We need a seal between the connector plate and the rear of a painting robot's base; 300 a year.

Measure from the middle of the base's window. The window is 128 mm high and 144 wide, with 14 mm corners. The steel plate over it is 164 high and 180 wide, with 9 mm corners. Both faces are flat. Six M6 screws pass through at 73 mm above and below the middle, each row at 0 and 81 mm to either side.

Air at 50 mbar stands inside. Outside are paint mist, hydrocarbon solvents and wash-down water. The plate comes off for service.

The joint is flat and the pressure low: 5,000 Pa on 0.128 × 0.144 m pushes with only 92 N. A flat ring cut from sheet is enough, and neither face needs a groove.

FKM resists hydrocarbon solvents and water. The sheet is 1 mm thick and is meant to be squeezed to 0.8 mm, which takes up small errors in both faces.

The ring follows the plate outside and the window inside, so its band is 18 mm wide on all four sides. The screws run down the middle of the band. Their 6.6 mm holes leave 5.7 mm of rubber toward the window and toward the outer edge, so there is a closed seal on both sides of each screw. The holes also hold the gasket in place while the plate goes on.

The part in FreeCAD (millimetres):

```python
"""Plate gasket, drawn round the middle of the window: x points up, y to the side."""

import FreeCAD as App
import Part
from FreeCAD import Vector

GASKET = 1.0
CLEAR = {3: 3.4, 4: 4.5, 5: 5.5, 6: 6.6, 8: 9, 10: 11, 12: 13.5, 14: 15.5}


def square_of(w, h, x=0, y=0):
    return tuple((x + i * w / 2, y + j * h / 2) for i, j in ((1, 1), (-1, 1), (-1, -1), (1, -1)))


WINDOW = (128, 144)
PLATE = (164, 180)
PLATE_SCREWS = square_of(146, 162) + ((73, 0), (-73, 0))


def rounded_box(w, h, r, thickness):
    box = Part.makeBox(w, h, thickness, Vector(-w / 2, -h / 2, 0))
    corners = [e for e in box.Edges if e.BoundBox.ZLength > thickness / 2]
    return box.makeFillet(r, corners)


thickness = GASKET

plate = rounded_box(*PLATE, 9, thickness)
window = rounded_box(*WINDOW, 14, thickness)
screws = [Part.makeCylinder(CLEAR[6] / 2, thickness, Vector(x, y, 0)) for x, y in PLATE_SCREWS]

result = plate.cut([window] + screws)
Part.show(result)
```
